- This leg joins a rail trolley's web to a cross pin below, from which a drive unit hangs. It also carries half of a buffer. Seen from outside, the pin lies to the left of the web joint.
- Datum: drive wheel axis and rail mid-plane.
- Web: steel, outer face 3 mm from the mid-plane, free for the joint from 52 to 81 mm along and up to height 110. From height 89 down to 78 it splays outward at 47°.
- Rail slot: 22 mm wide, lower edge at height 90.
- Pin: 20 mm, at 119 along and 45.5 up. Keep 19 mm from the mid-plane free there.
- Buffer: outer face at 156 along; M6 screws 32 mm out, at heights 31.5 and 61.5.
- Tyre: 180 x 56, on the datum.
- Load: 700 N down at the pin, more on hard starts and the motor's side.
- -15 to +40 °C. Yearly: 3,000.

From a 22 mm slot the leg has to reach a pin support 19 mm out, so it is a cranked strip. I cut it by laser from 4 mm S355MC, the cold-forming grade, and press it; this steel bends cold and welds to the web.

Its upper end is 29 mm wide and lies flat on the web, 7 mm from the mid-plane outside, so 4 mm of the slot stays free beside it, and 3 mm at the slot's lower edge, where the crank's bend has begun. The crank follows the web's splayed foot and is welded to it.

The 700 N acts 16 mm outside this strip and 52.5 mm beyond its middle: with the straight pull on its 116 mm², 11,200 / 77 + 36,750 / 561 + 700 / 116 = about 217 MPa. S355 yields at 355; whether that is enough for hard starts and the motor's side is still to be tested.

The lower part lies within the tyre's width, so its edge curves round the tread with about 5 mm to spare. A 2.5 mm step stiffens its top. The end turns outward as a tab with two 6.6 mm holes, which saves a separate buffer bracket.

The part in OpenSCAD (millimetres):

```openscad
// Left leg.

$fn = 180;
eps = 0.01;

SHEET = 3;
BEND_R = 4;
SPOT_D = 8;
SPOT_DEPTH = 0.25;
LEG_SPOT_Z = 101;
LEG_SPOT_PITCH = 14;
PIN_D = 20;
PIN_X = 119;
PIN_Z = 45.5;
CHEEK_Y = 19;
CHEEK_LOW = 24;
CHEEK_TOP = 69;
CHEEK_X = [98, 102];
LEG_ARCH_R = 96;
LEG_T = 4;
LEG_X = [52, 81];
LEG_TOP = 110;
LEG_CRANK = [89, 72];
CRANK_R = 6;
// it stiffens a cheek's top: its rise, and where it runs out below and toward the tab
SHOULDER = 2.5;
SHOULDER_Z = [61, 66];
SHOULDER_X = [134, 144];
TAB_X = 156;
TAB_Y = 40.5;
TAB_CORNER = 4;
TAB_HOLE_Y = 32;
TAB_HOLE_PITCH = 30;
TAB_HOLE_D = 6.6;

function polar(r, degrees) = [r * cos(degrees), r * sin(degrees)];

function unit(v) = v / norm(v);

// The arc of radius r that rounds corner b between its neighbours a and c.
function arc(a, b, c, r) =
    let (
        u = unit(a - b),
        v = unit(c - b),
        half = acos(u * v) / 2,
        inward = unit(u + v),
        along = unit(v - u),
        centre = b + inward * r / sin(half),
        turn = 180 - 2 * half,
        steps = ceil(turn * $fn / 360)
    )
    [for (i = [0 : steps])
        let (t = turn * (i / steps - 0.5))
        centre + r * (sin(t) * along - cos(t) * inward)];

// A profile through corners [u, v] or [u, v, radius].
module outline(corners, grown = 0) {
    n = len(corners);
    points = [for (c = corners) [c[0], c[1]]];
    offset(delta = grown)
        polygon([for (i = [0 : n - 1])
            each (len(corners[i]) == 3
                ? arc(points[(i + n - 1) % n], points[i], points[(i + 1) % n], corners[i][2])
                : [points[i]])]);
}

// An electrode's mark in a face at z = 0.
module spot_dent() {
    translate([0, 0, -SPOT_DEPTH])
        cylinder(h = SPOT_DEPTH + eps, r1 = SPOT_D / 2 - 1, r2 = SPOT_D / 2 + eps / SPOT_DEPTH);
}

// What lies behind the leg's inner face (skin 0) or its outer one (LEG_T): crank, shoulder and tab.
module leg_form(skin) {
    upper = LEG_CRANK[0];
    lower = LEG_CRANK[1];
    foot = SHOULDER_Z[0];
    rise = SHOULDER_Z[1];
    fall = SHOULDER_X[0];
    end = SHOULDER_X[1];
    back = 15;
    out = CHEEK_Y + SHOULDER;
    hollow = CRANK_R + LEG_T;
    top = LEG_TOP + back;
    bottom = CHEEK_LOW - back;
    tip = TAB_Y + back;
    past = TAB_X + 2 * back;
    crank = [[-SHEET, top], [-SHEET, upper, hollow], [-out, lower, CRANK_R],
             [-out, rise, CRANK_R], [-CHEEK_Y, foot, hollow], [-CHEEK_Y, bottom]];
    run_out = [[0, -out], [fall, -out, CRANK_R], [end, -CHEEK_Y, hollow], [TAB_X, -CHEEK_Y]];
    tab = [[end + SHEET, -CHEEK_Y], [TAB_X, -CHEEK_Y, BEND_R + LEG_T],
           [TAB_X, -tip, hollow], [past, -tip]];

    intersection() {
        rotate([90, 0, 90])
            linear_extrude(TAB_X - BEND_R - LEG_T)
                outline([[back, top], each crank, [back, bottom]], grown = skin);
        linear_extrude(top)
            outline([[0, back], each run_out, [TAB_X, back]], grown = skin);
    }
    linear_extrude(top)
        outline([[end + SHEET, back], each tab, [past, back]], grown = skin);
}

// The leg's rim, seen from its side, as far as x = end.
module leg_outline(end) {
    near = LEG_X[0];
    far = LEG_X[1];
    heel = CHEEK_X[0];
    neck = CHEEK_X[1];
    knee = LEG_CRANK[0];
    outline([
        [near, LEG_TOP, 5], [far, LEG_TOP, 5], [far, knee + 1, 10], [neck, CHEEK_TOP, 20],
        [end, CHEEK_TOP], [end, CHEEK_LOW], [heel, CHEEK_LOW, 12],
        [each polar(LEG_ARCH_R + 1, 32), 80], [each polar(LEG_ARCH_R, 49), 20],
        [near, knee - 7, 8]
    ]);
}

// What the rounding of the tab's two free corners takes away.
module tab_corners() {
    height = CHEEK_TOP - CHEEK_LOW;
    translate([TAB_X - LEG_T - eps, 0, 0])
        rotate([90, 0, 90])
            linear_extrude(LEG_T + 2 * eps)
                difference() {
                    translate([-TAB_Y - eps, CHEEK_LOW - eps])
                        square([TAB_CORNER + eps, height + 2 * eps]);
                    offset(r = TAB_CORNER) offset(delta = -TAB_CORNER)
                        translate([-TAB_Y, CHEEK_LOW])
                            square([TAB_Y, height]);
                }
}

// A cranked pressing from the web down to the pin, ending in a buffer tab; its outer side is -y.
module right_leg() {
    middle = (CHEEK_LOW + CHEEK_TOP) / 2;
    difference() {
        intersection() {
            leg_form(LEG_T);
            rotate([90, 0, 0])
                linear_extrude(TAB_Y)
                    difference() {
                        leg_outline(TAB_X + 1);
                        translate([PIN_X, PIN_Z]) circle(d = PIN_D);
                    }
        }
        leg_form(0);
        tab_corners();
        for (side = [-1, 1]) {
            translate([TAB_X - LEG_T - eps, -TAB_HOLE_Y, middle + side * TAB_HOLE_PITCH / 2])
                rotate([90, 0, 90])
                    cylinder(h = LEG_T + 2 * eps, d = TAB_HOLE_D);
            translate([(LEG_X[0] + LEG_X[1]) / 2 + side * LEG_SPOT_PITCH / 2, -SHEET - LEG_T, LEG_SPOT_Z])
                rotate([90, 0, 0])
                    spot_dent();
        }
    }
}

mirror([1, 0, 0]) right_leg();
```
